- One of two uprights at the back of a bench stand for a robot drive.
- Below: the corner of a welded frame of 20 mm square tube, its top 20 above the bench. Above: a like corner, its underside 327.3 above the bench.
- The drive weighs 120 N and hangs from the upper frame, 128 in front of the uprights. Nothing supports that frame at the front.
- Indoor use, painted with the rest of the stand.
- 600 a year.

With no support at the front, bending decides: 120 N × 128 mm over two legs is 7.7 N m in each. Square tube of 20 × 20 × 1.5 with its corners rounded to 2 has a section modulus of 607 mm³, so the stress is 13 MPa, far below what S235 bears. A thinner wall would carry the load too, but is easier to burn through when welding.

The outside matches the frame's tube, so the faces lie flush at the corners and the weld runs all round.

The length is the gap between the frames, 327.3 - 20 = 307.3. Both ends are sawn square, because the mitres are in the frames. The leg has no holes, and either end can go up.

The model, in build123d:

```python
"""Stand leg, drawn lying along x, with one end at x = 0."""

from build123d import *

DECK = 360                              # top of the drive's flange over the bench
RIM_T = 12.7                            # rim of that flange, which lies on the upper frame
TUBE = 20
TUBE_WALL = 1.5
LEG_L = DECK - RIM_T - 2 * TUBE


def stand_tube(start, end, mitres=(0, 0)):
    """Square tube along x; a mitre of 1 is longer on the -y side, -1 on the +y side."""
    with BuildSketch(Plane.YZ.offset(start - TUBE)) as section:
        RectangleRounded(TUBE, TUBE, TUBE_WALL + 0.5)
        RectangleRounded(TUBE - 2 * TUBE_WALL, TUBE - 2 * TUBE_WALL, 0.5, mode=Mode.SUBTRACT)
    extrude(section.sketch, end - start + 2 * TUBE)
    for x, way, mitre in ((start, -1, mitres[0]), (end, 1, mitres[1])):
        split(bisect_by=Plane((x, 0, 0), z_dir=(way, mitre, 0)), keep=Keep.BOTTOM)


with BuildPart() as leg:
    stand_tube(0, LEG_L)

result = leg.part
```
